A removable wing is kept from sliding off its joiner by one screw on each side, worked by bare or gloved fingers.

Datum: the top of a flattened wave washer, 9 mm across and 0.5 mm thick, on which the screw bears; measures are down from there unless stated.

- The washer lies in a round recess, 9.3 mm wide. The surface outside is about 8 mm above the datum.
- Below it is a 4.5 mm clearance hole.
- The wing's tang, 4 mm thick and tapped M4 right through, has its upper face 10 mm down. The hole is open to 24 mm.
- Outward pull on the wing, square to the screw's axis: 7 N from the leaning rotors; allow 100 N for handling.
- Outdoors, in rain.
- 100 a year, two per aircraft.

The screw has to reach down a narrow recess and still offer a good grip, so it has three steps, all turned from one bar.

The M4 end is 15 mm long. It passes the whole tang and stands out by 1 mm, so all 4 mm of thread carry. Only the last 9 mm are threaded. 100 N across the thread's stress area of 8.8 mm² is 11 MPa of shear. The pull also bends the screw. At worst only the shoulder holds it, and the tang pulls 12 mm down: that is 1200 N mm and 190 MPa at the shoulder, and 600 N mm and 200 MPa in the 3.14 mm core where the thread begins, 6 mm down. 7075-T6 yields at about 500 MPa, so strength is no concern; I take it because the thread is used at every rigging.

A 7 mm stem gives the shoulder for the washer and clears the recess. It lifts the head's underside to 24 mm, about 16 mm above the surface, where fingers get round it. The head is 15 mm across, 5 mm high and knurled, with a cone underneath. Black anodising protects it outdoors.

The part in CadQuery (millimetres):

```python
"""Wing lock."""

import cadquery as cq

WING_LOCK = (4, 15, 7, 24, 15, 5, 0.7, 9)


def thumb_outline(sizes):
    """Points (r, z) from the tip to the top of the knurled head; z = 0 is the shoulder."""
    thread, long, stem, stem_h, head, head_h, *_ = sizes
    r = thread / 2
    return [(r - 0.5, -long), (r, 0.5 - long), (r, 0), (stem / 2, 0), (stem / 2, stem_h - (head - stem) / 2), (head / 2, stem_h), (head / 2, stem_h + head_h)]


sizes = WING_LOCK

outline = thumb_outline(sizes)
screw = (
    cq.Workplane("XZ")
    .polyline([(0, outline[0][1]), *outline, (0, outline[-1][1])])
    .close()
    .revolve(360, (0, 0, 0), (0, 1, 0))
)

result = screw
```
